We need the rear housing of a three-phase 380 V energy meter. It hangs on a TH35 rail and carries the insides. Class II, 55 °C, 50,000 a year. In mm: x from middle, y back from front rim, z from bottom.

- Rail: 1 mm lips, fronts y35, centre z43. A hand pulls down 50 N at y-26.
- Covers: shut on a 125x86 rim; front lip 1.35 inside, 2 deep. Posts for 2.9 screws from behind at (±57,10,5.5) and (±55.5,3,79), the latter under cemented plugs.
- Board: back y2, 2.9 screws at x±54.5, z43 and z65. Its pulse terminal, at x55.8, z20.5, needs a rest close by behind the board.
- Carrier: back y27.6; eight terminals, centred, 13 pitch, backs y26, tops z30.5, ±100 N each, vertical. Wires, 16 mm², enter below at y20.25.
- Three Ø21 transformers: x-32.5/-6.5/19.5, y21.75, z39.5–52.5.
- Latch: slides down 3; 12 wide, flanges 18, y35.2–37.1, top z23; barbs 19.6, undersides z6.3. Spring Ø4.8, y35, z8–21.

Live parts sit inside and the rail hooks need toughness, so I mould the housing in flame-retardant PC-ABS V0 with 2 mm walls. Slides form the hook slots, the 8 mm wire entries and the slots under the latch's lower lips, which lie across the mould's pull.

The hand pulls 61 mm in front of the rail, so the hooks hold 50 x 61/32 = 95 N. Each of the two takes 48 N at its 3 mm tip. On a root about 12 mm long and 2.9 mm thick that is 9 MPa, or about 17 MPa if one hook takes it all.

Wells bring the case screws' seats forward to the cover's posts, so short screws will do. The upper wells also take the plugs.

A 2 mm rib over each terminal stops it rising: 100 N x 8 mm on a 2 x 13 mm section gives about 15 MPa. The board pillars are cored from behind to avoid thick plastic that would sink.

Lips 2.3 mm behind the rail's front face hold the latch's flanges. Ledges at z 3.3 catch its barbs after 3 mm, and a trough takes the spring's front half.

The part in CadQuery (millimetres):

```python
"""Base."""

import math

import cadquery as cq

WIDTH, HEIGHT, DEPTH = 125, 86, 39
WALL, DRAFT, EDGE, GAP = 2, 0.6, 1.4, 0.3
HALF = WIDTH / 2
MID = HEIGHT / 2
LIP = 1.15
NOSE_HEIGHT = 37.5
NOSE_LOW = MID - NOSE_HEIGHT / 2
PILOT, CLEAR = 2.4, 3.2  # holes for 2.9 tapping screws
LOW_SCREW = (57, 5.5)
LOW_SEAT_Y = 10
TOP_SCREW = (55.5, 79)
TOP_SEAT_Y = 3
CASE_SCREWS = [(LOW_SCREW, LOW_SEAT_Y), (TOP_SCREW, TOP_SEAT_Y)]
WELL_WALL = 1.3
RAIL_Y, RECESS, RAIL_SLOT, RAIL_LEAD = 35, 35.4, 1.3, (3, 1.5)
HOOK_LENGTH = 12
HOOK_REACH = 3
RAIL_LOW, RAIL_TOP = MID - RECESS / 2, MID + RECESS / 2
FLOOR_Y = RAIL_Y - WALL
STROKE = 3
PLAY = 0.2
SCOOP = (9, 8, 4.3)
LATCH_W = 12
FLANGE_W = 18
FLANGE_T = 1.9
BARB = 0.8
BARB_Z, ARM_ROOT_Z, STOP_Z = 6.3, 17, 23
SPRING_D = 4.8
SPRING_LENGTH = 13
SPRING_Z = 8
PITCH, TERMINAL, TERMINAL_Y, TERMINAL_Z = 13, (10, 14, 24), 12, 6.5
BORE = 6.5
CLAMP_WALL = 5
CARRIER_WALL = 1.5
ENTRY = 7
TERMINAL_STOP = 8
WIRE_Y, TERMINAL_TOP = TERMINAL_Y + CLAMP_WALL + BORE / 2, TERMINAL_Z + TERMINAL[2]
POLES = [(k - 3.5) * PITCH for k in range(8)]
CARRIER_Y = TERMINAL_Y + TERMINAL[1] + PLAY / 2 + CARRIER_WALL
LINK_D = 4
LINK_Y = WIRE_Y + 1.5
CT_Z = 39.5
CUP = (21, 13)
CT_X = POLES[1:6:2]
MAIN_Y = 2
STACK_SCREW, BOARD_SCREW, PILLAR = (54.5, MID), (54.5, 65), 7.4


def both(*spots):
    """Each (x, z) and its mirror image."""
    return [(s * x, z) for x, z in spots for s in (-1, 1)]


def pad(spots, size, y0, y1, draft=DRAFT, corner=0):
    """Pads or pockets at (x, z) spots that narrow from y0 to y1; size is a diameter or (wide, high)."""

    def outline(inset):
        if not isinstance(size, tuple):
            return cq.Sketch().circle(size / 2 - inset)
        sketch = cq.Sketch().rect(size[0] - 2 * inset, size[1] - 2 * inset)
        return sketch.vertices().fillet(corner - inset) if corner else sketch

    end = outline(abs(y1 - y0) * math.tan(math.radians(draft)))
    one = (
        cq.Workplane("XZ", origin=(0, y0, 0))
        .placeSketch(outline(0), end.moved(cq.Location((0, 0, y0 - y1))))
        .loft(ruled=True)
        .val()
    )
    return cq.Workplane().newObject([one.moved(cq.Location((x, 0, z))) for x, z in spots])


def across(points, x0, x1):
    """An outline of (y, z) corners, drawn out from x0 to x1."""
    return cq.Workplane("YZ", origin=(x0, 0, 0)).polyline(points).close().extrude(x1 - x0)


def paired(part):
    """A feature of the right side with its mirror image."""
    return part.mirror("YZ", union=True)


def envelope(inset, y1, corner=0):
    """The drafted block of the case from the seam to y1."""
    return pad([(0, MID)], (WIDTH - 2 * inset, HEIGHT - 2 * inset), 0, y1, corner=corner)


def well(spots, wall, y0, y1):
    """The wells of a pair of case screws, less wall all round."""
    size = 2 * (HALF - abs(spots[0][0])) - WALL
    return pad(spots, (size - 2 * wall,) * 2, y0, y1, corner=size / 3 - wall)


def grown(points, margin):
    """A counterclockwise outline with every side moved out by margin."""
    corners = []
    for i, (y, z) in enumerate(points):
        (ya, za), (yb, zb) = points[i - 1], points[(i + 1) % len(points)]
        before, after = math.hypot(y - ya, z - za), math.hypot(yb - y, zb - z)
        n1 = ((z - za) / before, (ya - y) / before)
        n2 = ((zb - z) / after, (y - yb) / after)
        scale = margin / (1 + n1[0] * n2[0] + n1[1] * n2[1])
        corners.append((y + scale * (n1[0] + n2[0]), z + scale * (n1[1] + n2[1])))
    return corners


def hook_slot():
    """The room for the rail's upper lip behind a fixed hook, with its lead-in."""
    y, z = RAIL_Y + RAIL_SLOT, RAIL_TOP - HOOK_REACH
    x0, x1 = HALF - HOOK_LENGTH - 1, HALF + 1
    points = [
        (RAIL_Y, z - WALL),
        (y + 1, z - WALL),
        (y + 1, z - GAP),
        (y, z + 0.7),
        (y - PLAY, RAIL_TOP),
        (RAIL_Y, RAIL_TOP),
    ]
    wide = grown(points, (x1 - x0) * math.tan(math.radians(DRAFT)))
    wires = [
        cq.Wire.makePolygon([cq.Vector(x, *p) for p in outline], close=True)
        for x, outline in ((x0, points), (x1, wide))
    ]
    return cq.Workplane(obj=cq.Solid.makeLoft(wires, True))


def guide_windows():
    """The openings under the latch's upper guide lips."""
    wide, high = (FLANGE_W - LATCH_W) / 2 + GAP, STOP_Z - ARM_ROOT_Z + GAP
    return pad(both((FLANGE_W / 2 + PLAY - wide / 2, STOP_Z - high / 2)), (wide, high), FLOOR_Y - 1, RAIL_Y + FLANGE_T + 2 * PLAY)


def scoop(wall):
    """The ramp on which a screwdriver reaches the latch's tail, with wall added."""
    wide, y, high = SCOOP[0] + 2 * wall, RAIL_Y - SCOOP[1], SCOOP[2]
    ramp = across([(y, -1), (y, wall * 1.1), (RAIL_Y, high + wall * 1.1), (RAIL_Y, -1)], -wide, wide)
    return ramp.intersect(pad([(0, 0)], (wide, 4 * high), RAIL_Y, y))


inner_y, rib, pillars = DEPTH - WALL / 2, 1.7, both(STACK_SCREW, BOARD_SCREW)
base = (
    envelope(0, DEPTH, EDGE)
    .cut(envelope(WALL, DEPTH - WALL, EDGE))
    .edges()
    .filter(lambda e: e.Center().y > DEPTH - WALL - GAP)
    .fillet(EDGE / 2)
    .cut(envelope(LIP, WALL + PLAY, EDGE / 2))
)

# Floor, raised over the rail, the latch and its spring
base = (
    base.union(pad([(0, MID)], (WIDTH - WALL - 1, RECESS + 2 * WALL), inner_y, FLOOR_Y))
    .union(pad([(0, RAIL_LOW / 2)], (FLANGE_W + 2 * (BARB + GAP + WALL), RAIL_LOW - WALL), inner_y, FLOOR_Y))
    .union(pad([(0, SPRING_Z + SPRING_LENGTH / 2)], (SPRING_D + 2 * WALL, SPRING_LENGTH + 2 * WALL), RAIL_Y, FLOOR_Y - SPRING_D / 2))
    .union(scoop(WALL).intersect(envelope(WALL / 2, RAIL_Y - 1)))
)

# Seats for the carrier, stops for the terminals, cradles for the transformers
base = (
    base.union(pad([(x, 5) for x in POLES], (rib, 8), inner_y, CARRIER_Y))
    .union(pad([(x, TERMINAL_TOP + TERMINAL_STOP / 2 - 2) for x in POLES], (WALL, TERMINAL_STOP + 5), RAIL_Y, CARRIER_Y))
    .union(pad([(x, TERMINAL_TOP + PLAY + TERMINAL_STOP / 2) for x in POLES], (WALL, TERMINAL_STOP), CARRIER_Y, LINK_Y + LINK_D / 2 + GAP))
    .union(pad([(x, CT_Z + CUP[1] / 2) for x in CT_X], (CUP[0] + 1, rib), RAIL_Y, LINK_Y + CUP[0] / 3))
    .cut(
        cq.Workplane("XY", origin=(0, LINK_Y, CT_Z))
        .pushPoints([(x, 0) for x in CT_X])
        .circle(CUP[0] / 2 + GAP)
        .extrude(CUP[1])
    )
)

# Pillars for the boards, and a rest under the pulse terminal
base = (
    base.union(pad(pillars, PILLAR, inner_y, MAIN_Y))
    .union(pad(both(*[(HALF - 3.5, z) for x, z in (STACK_SCREW, BOARD_SCREW)]), (4.6, WALL + PLAY), inner_y, MAIN_Y + 1))
    .union(pad([(HALF - 3.5, NOSE_LOW + 0.5)], (4.6, WALL + PLAY), inner_y, MAIN_Y))
    .cut(pad(pillars, PILOT, MAIN_Y, MAIN_Y + 10))
    .cut(pad(pillars, PILLAR - 3, DEPTH, MAIN_Y + 12))
)

# Wells for the case screws
for spot, y in CASE_SCREWS:
    base = (
        base.union(well(both(spot), 0, DEPTH - WALL, y))
        .cut(well(both(spot), WELL_WALL, DEPTH, y + WALL))
        .cut(pad(both(spot), CLEAR, y, y + WALL, 0))
    )

# EN 60715 TH35 recess with a fixed hook at each end and a bevelled lower edge
base = (
    base.cut(pad([(0, MID - HOOK_REACH / 2)], (WIDTH + 2, RECESS - HOOK_REACH), RAIL_Y, DEPTH, -DRAFT))
    .cut(pad([(0, RAIL_TOP - HOOK_REACH)], (WIDTH - 2 * HOOK_LENGTH, 2 * HOOK_REACH), RAIL_Y, DEPTH, -DRAFT))
    .cut(paired(hook_slot()))
    .cut(paired(across([(DEPTH - RAIL_LEAD[0], RAIL_LOW + GAP), (DEPTH, RAIL_LOW - RAIL_LEAD[1]), (DEPTH, RAIL_LOW + GAP)], FLANGE_W, HALF)))
)

# Guide for the latch: track, room for the barbs, slots under the lips, trough for the spring
end = BARB_Z - STROKE
base = (
    base.cut(pad([(0, RAIL_LOW / 2)], (LATCH_W + 2 * PLAY, RAIL_LOW + 2), RAIL_Y, DEPTH, -DRAFT))
    .cut(pad([(0, (end + ARM_ROOT_Z) / 2)], (FLANGE_W + 2 * (BARB + GAP), ARM_ROOT_Z - end), RAIL_Y, DEPTH, -DRAFT))
    .cut(pad([(0, end / 2)], (FLANGE_W + 2 * PLAY, end + 1), RAIL_Y, RAIL_Y + FLANGE_T + 2 * PLAY, 0))
    .cut(guide_windows())
    .cut(scoop(0))
    .cut(
        cq.Workplane("XY", origin=(0, RAIL_Y, SPRING_Z))
        .circle(SPRING_D / 2 + PLAY)
        .extrude(SPRING_LENGTH + 0.5)
    )
)

# Wire entries
base = base.cut(
    cq.Workplane("XY")
    .pushPoints([(x, WIRE_Y) for x in POLES])
    .circle(ENTRY / 2 + 0.5)
    .extrude(WALL + 0.5)
)

result = base
```
